Solder wire passes between two feed rollers in an aluminium block. A small guide on each side leads it in and out, and one part should serve both places.
- Wire: 0.3 to 1.2 mm, flux-cored, up to 50 mm/s, arriving from the reel at up to about 40° to the guide's axis
- Rollers: 20 and 16 mm across
- Block: outer faces 42 mm (outlet) and 43 mm (inlet) from the rollers' nip; a 4.1 mm bore leads from each into the rollers' room, which reaches 10.5 mm from the nip
- Outlet side: a nozzle with a 4.1 mm socket, 7 mm deep, fits over the guide's outer end and must stay clear of the block
- The wire's end must not catch when it is threaded from either direction
- 600 a year, two in each machine

This is a length of tube, so I buy it as tube: 304 stainless, 4 mm outside with a 1.4 mm bore, sawn to length. Solder doesn't readily wet it, and moving wire wears it slowly.

The bore leaves the thickest wire 0.2 mm of play. A wider one would let thin wire bow and buckle when it is pushed. Outside, 4 mm slips into the 4.1 mm bores with room for retaining compound.

The length is 42 mm. With the inner end 8.5 mm from the nip, close to the rollers, 8.5 mm stands out on the outlet side, so the nozzle takes its 7 mm and stays 1.5 mm off the block.

Both ends are countersunk to 3.2 mm. That gives the wire a funnel whichever way it is threaded, and it makes the part the same from both ends.

The edge where the countersink meets the bore is rounded to a radius of 1 mm and polished. At the inlet the wire bends over it by up to 40°, and a sharp edge could shave off solder that then clogs the bore. The rounding turns through 45°, so the wire lies on it through the whole bend. Both ends have it, so that they stay alike.

The part in CadQuery (millimetres):

```python
"""Wire guide."""

import cadquery as cq

GUIDE_D = 4
GUIDE_BORE = 1.4
GUIDE_L = 42
GUIDE_EDGE_R = 1  # polished, for the wire bends over it

guide = cq.Workplane("XY").circle(GUIDE_D / 2).circle(GUIDE_BORE / 2).extrude(GUIDE_L)

# countersinks at both ends
countersink = GUIDE_D - 0.8
guide = (
    guide.edges("%CIRCLE")
    .edges(cq.selectors.RadiusNthSelector(0))
    .chamfer((countersink - GUIDE_BORE) / 2)
)

guide = (
    guide.edges("%CIRCLE")
    .edges(cq.selectors.RadiusNthSelector(0))
    .fillet(GUIDE_EDGE_R)  # where the countersinks meet the bore
)

result = guide
```
